We need the toothed sheet of a servo motor's stator. Twelve ready-wound coils must go onto its teeth from outside, before a separate ring closes round them. Radii are from the motor's axis.

The rotor's surface turns at 55.2 mm. Each coil former has a tunnel 14.1 mm wide at its inner end and rests with that end at 58.5 mm; it needs a stop there. The outer ring has twelve notches, 30 degrees apart, 14.04 mm wide, with floors at 74.6 mm, and the teeth must sit tight in them.

The teeth must stay in true position round the rotor while the coils go on. The peak torque of 46 N m acts at the bore, about 68 N on each tooth of the full stack. A stack is 110 sheets of 0.5 mm, so count on 440 000 sheets a year.

Coils that arrive from outside need teeth that are open outward, so something at the bore has to hold the twelve together. I leave a web across each slot, 3 mm wide and 0.8 mm deep. It leaks some flux, but the sheet stays one piece and its bore is cut in one stroke.

The bore is 112 mm, which leaves 0.8 mm to the rotor. The teeth are 14 mm wide, 0.05 mm a side inside the coil former's tunnel. At 58.5 mm a shoulder stands out 1.5 mm on each side as the former's stop, and from there the tooth's foot slopes to the web.

The ends reach 74.625 mm, so each is pressed 0.025 mm into its notch, with 0.02 mm of play at each side. The sheet is stamped from M400-50A strip with bonding varnish, because a baked stack keeps the thin webs in line.

CAD program (build123d, mm):

```python
"""Star lamination."""

import math
from build123d import *

SHEET_T = 0.5
STATOR_BORE = 112
TEETH, TOOTH_W, TIP_R, TIP_SHOULDER, YOKE_R = 12, 14, 58.5, 1.5, 73.1
TOOTH_KEY = 1.5
STAR_GRIP = 0.05
BRIDGE = (3, 0.8)  # width and depth of the webs that join the teeth and close the slots


def polar(radius, degrees):
    return radius * math.cos(math.radians(degrees)), radius * math.sin(math.radians(degrees))


def turned(point, degrees):
    (x, y), (cos, sin) = point, polar(1, degrees)
    return x * cos - y * sin, x * sin + y * cos


HALF_PITCH = 180 / TEETH

end, side, web = YOKE_R + TOOTH_KEY + STAR_GRIP / 2, TOOTH_W / 2, STATOR_BORE / 2 + BRIDGE[1]
half = [(end, side), (TIP_R, side), (TIP_R, side + TIP_SHOULDER), turned((web, -BRIDGE[0] / 2), HALF_PITCH), polar(web, HALF_PITCH)]
with BuildPart() as lamination:
    with BuildSketch():
        with PolarLocations(0, TEETH):
            Polygon((0, 0), *[(x, -y) for x, y in half[::-1]], *half, align=None)
        Circle(STATOR_BORE / 2, mode=Mode.SUBTRACT)
    extrude(amount=SHEET_T)

result = lamination.part
```
